Closes the rear of a robot cabin with two stacked compartments and keeps its side walls square. Datum: centre of the cabin's rear, seen from behind; x to the left, z up; mm.

- Side walls' rear flanges: M4 at x ±154, z ±60, ±215. Floor and roof at z ±269.
- Compartment linings: four screws each, 3.5 mm, x ±110, at z −235.8, −35.8, 34.2, 234.2.
- Lamps, 26 mm diameter, project backward at x 0, z −40.8 and 229.2, with plugs.
- Outer rear panel: M4 at x ±125, z ±200, screwed from behind.
- Cable riser comes up at x −50 through a 38 mm floor hole; cables are tied to the rear face up to the roof and across at mid-height.
- Sideways push at the screen: up to 100 N.
- As light as practical. 2,000 a year.

Every neighbour lies flat against this part, so it needs no flanges: one laser-cut blank with no bends. The load is shear. Beside the largest opening 202 mm of sheet remains, and 100 N / (202 × 2 mm) is only 0.25 MPa, so weight decides the material. In 2 mm 5052 aluminium the plate weighs about 0.7 kg; in steel of the same thickness it would be 2 kg.

The outline is 322 × 522 mm, which covers the wall flanges and stays 8 mm short of floor and roof.

Holes of 40 mm clear the lamps and their plugs. Two windows of 120 × 150 mm take out weight between the lining screws. At the lower edge, a half-round notch of 21 mm radius lets the riser's plugs come up.

Pressed-in M4 nuts hold the rear panel, because nobody can reach a loose nut behind it. Pairs of small holes along the cable routes take the ties.

The model, in CadQuery:

```python
"""Back plate, in the robot's coordinates: x as in the brief, y backward, z up from the ground. The brief's datum lies at (0, 214, 712), on the plate's front face."""

import cadquery as cq

MID_Z = 712  # seam between the bays
BAY_H = 268
LINER_H = BAY_H - 1.6
SHEET = 2
WALL_REAR = 214
WALL_SCREW_X = 154
TRUNK_X = -50
TRUNK_HOLE = 38
CLEAR = {3: 3.4, 4: 4.5, 5: 5.5, 6: 6.6, 8: 9}
CLINCH = {3: 4.2, 4: 5.4, 5: 6.4, 6: 8.7}  # holes for self-clinching nuts
HALF_H = SHEET / 2 + BAY_H


def grid(place, dx, dy):
    """Two or four places round the middle of place, dx and dy apart."""
    x0, y0 = place
    return [(x0 + x, y0 + y) for x in sorted({-dx / 2, dx / 2}) for y in sorted({-dy / 2, dy / 2})]


# places on the plate: x, and height above the seam
liner_at = [(0, z + LINER_H / 2) for z in (-HALF_H, SHEET / 2)]
trunk_ties = [(TRUNK_X, z - MID_Z) for z in (485, 625, 790, 915)]
cross_ties = [(x, 0) for x in (135, -135, 45)]
back_screws = [(x, z) for x in (WALL_SCREW_X, -WALL_SCREW_X) for z in (-215, -60, 60, 215)]
liner_screws = [s for p in liner_at for s in grid(p, 220, 200)]
rear_screws = grid((0, 0), 250, 400)
lamp_at = [(x, z + 95) for x, z in liner_at]

# trunk ties have their holes side by side, cross ties one above the other
bridges = [s for p in trunk_ties for s in grid(p, 10, 0)] + [s for p in cross_ties for s in grid(p, 0, 10)]

front = cq.Workplane("XZ", origin=(0, WALL_REAR, MID_Z))

windows = (
    front.pushPoints([(32, z - 115) for _, z in lamp_at])
    .rect(120, 150)
    .extrude(-SHEET)
    .edges("|Y")
    .fillet(12)
)

trunk_hole = (  # the riser's plugs come up here
    front.center(TRUNK_X, 8 - HALF_H).circle(TRUNK_HOLE / 2 + 2).extrude(-SHEET)
)

result = (
    front.rect(2 * WALL_SCREW_X + 14, 2 * HALF_H - 16)
    .extrude(-SHEET)
    .edges("|Y")
    .fillet(4)
    .cut(windows)
    .cut(trunk_hole)
    .cut(front.pushPoints(lamp_at).circle(20).extrude(-SHEET))
    .cut(front.pushPoints(back_screws + liner_screws + bridges).circle(CLEAR[4] / 2).extrude(-SHEET))
    .cut(front.pushPoints(rear_screws).circle(CLINCH[4] / 2).extrude(-SHEET))
)
```
